- What it does: gives a penguin-like desk robot its left foot, and hides the plate that really carries the figure. It bears only handling loads.
- Datum: the figure's upright axis, with z 0 at the soles; x left, y back; mm.
- Foot plate inside it: 2.2 thick from z 0; its outline here is an oval 67 × 77 about (48, −3).
- Screws from below: 2.9, at (62, 13) and (62, −19), through cups whose tops are at z 5.2. Another boss, 8 across, stands at (50, −3) up to z 7.
- Belly above: round about the axis, radius 36 at z 16, 47.5 at z 25.5 and 57 at z 40.5.
- Lamp ring beside it: radius 33, from the plate up to the belly.
- Deck recess round the sole: an oval 73.6 × 83.6 about (48, −3), 3 deep.
- Needed: 1,000 a year, for indoor use.

With no load to carry, the foot can be a thin cover: a moulded ABS dome with a 2.2 mm wall, open below. It is 72 × 82 mm at the sole, which leaves 0.8 mm all round in the deck's recess, and 31 mm high. The dome's widest line lies 1 mm under the sole, so every outer face tapers toward the top and leaves the mould freely.

The belly and lamp ring cut into the dome. I shape that side to them, with 0.3 mm of room at the belly and 0.2 mm or more at the ring, so that the foot looks pressed against the body but never touches it.

Two bosses hang from the roof and end on the screw cups at z 5.2. They are 6 mm across, with 2.4 mm cores for the 2.9 mm screws. Both are on the outer side, clear of the belly. The wall's inside stands 0.3 mm outside the foot plate at the sole, but leans in to 0.1 mm at the plate's top edge. The plate so locates the foot, but the scatter of two mouldings this long can use up that 0.1 mm: the plate's oval must become 0.2 mm smaller all round, 66.6 × 76.6 mm, before they are made.

The model, in build123d:

```python
"""Left foot. The sole, z 0 in the brief, lies at z 103 here; x and y are the brief's."""

import functools
import math
from build123d import *

INNER_WALL = 2.2
DRAFT = 0.7
FAR = 500  # past everything
BOSS_D = 6
PILOT_D = 2.4
TORSO_LINE = [(36, 119.1), (47.5, 128.5), (57, 143.5), (61.5, 165), (59, 188), (54.3, 204), (48.7, 220), (43, 235)]
WAIST_SLOPE = 27
DECK_Z = 106
RECESS = 3
SOLE_Z = DECK_Z - RECESS
FOOT_X, FOOT_Y, FOOT_W, FOOT_L, FOOT_H = 48, -3, 72, 82, 31
FOOT_SCREWS = [(62, FOOT_Y + 16), (62, FOOT_Y - 16)]
CUP_TOP = SOLE_Z + 3 + INNER_WALL
LAMP_R = 33
UP = (0, 0, 1)


def sin(a):
    return math.sin(math.radians(a))


def cos(a):
    return math.cos(math.radians(a))


def tan(a):
    return math.tan(math.radians(a))


def slab(x=(-FAR, FAR), y=(-FAR, FAR), z=(-FAR, FAR)):
    return Solid.make_box(x[1] - x[0], y[1] - y[0], z[1] - z[0], Plane((x[0], y[0], z[0])))


def pin(at, way, d, length, draft=DRAFT):
    """A boss or core pin: d across at its tip, and widening by its draft along way."""
    return Solid.make_cone(d / 2, d / 2 + length * tan(draft), length, Plane(at, z_dir=way))


def pilot(at, way, d, length):
    """A cored hole for a thread-forming screw; it narrows from its mouth by its draft."""
    return pin(at, way, d, length, -0.55)


def ellipsoid(axes, at, inset=0, turn=(0, 90, 0), shear=0):
    """turn lays the ball's poles and seam where no cut meets them; shear pushes its crown along x."""
    a, b, c = (v - inset for v in axes)
    ball = Solid.make_sphere(1).moved(Rot(*turn))
    return ball.transform_geometry(Matrix([[a, 0, shear * c, at[0]], [0, b, 0, at[1]], [0, 0, c, at[2]], [0, 0, 0, 1]]))


def offset_line(points, inset, tangents=None):
    """A smooth outline through points (radius, height), moved inward by inset."""
    line = Edge.make_spline([Vector(r, 0, z) for r, z in points], tangents=tangents)
    return Edge.make_spline([line @ (k / 14) + Vector(-(line % (k / 14)).Z, 0, (line % (k / 14)).X) * inset for k in range(15)], tangents=[line % 0, line % 1])


def spun(side, corners, seam):
    """A solid of revolution about z: a smooth side, closed by straight lines through corners (radius, height)."""
    rest = Wire.make_polygon([side @ 1, *[(r, 0, z) for r, z in corners], side @ 0], close=False)
    return Solid.revolve(Face(Wire([side, *rest.edges()])).moved(Rot(0, 0, seam)), 360, Axis.Z)


@functools.cache
def egg(inset=0, seam=90):
    """The torso's body, whose lower end is the belly; a straight cone closes it below."""
    side = offset_line(TORSO_LINE, inset, [Vector(cos(WAIST_SLOPE), 0, sin(WAIST_SLOPE)), Vector(-0.38, 0, 0.92)])
    low = side @ 0 - Vector(1, 0, tan(WAIST_SLOPE)) * 18
    return spun(side, [(0, (side @ 1).Z), (0, low.Z), (low.X, low.Z)], seam)


@functools.cache
def shoe(inset=0):
    """The left foot's dome; its widest line lies just under the sole."""
    return ellipsoid((FOOT_W / 2, FOOT_L / 2, FOOT_H + 1), (FOOT_X, FOOT_Y, SOLE_Z - 1), inset)


@functools.cache
def make_left_foot():
    bosses = [pin((x, y, CUP_TOP), UP, BOSS_D, 30) - pilot((x, y, CUP_TOP), UP, PILOT_D, 30) for x, y in FOOT_SCREWS]
    with BuildPart() as foot:
        add(shoe())
        add(slab(z=(SOLE_Z, FAR)), mode=Mode.INTERSECT)
        add(shoe(INNER_WALL) - bosses, mode=Mode.SUBTRACT)
        add(egg(-0.3), mode=Mode.SUBTRACT)
        add(pin((0, 0, SOLE_Z - 1), UP, 2 * LAMP_R + 0.4, 25, 1), mode=Mode.SUBTRACT)
    return foot.part


result = make_left_foot()
```
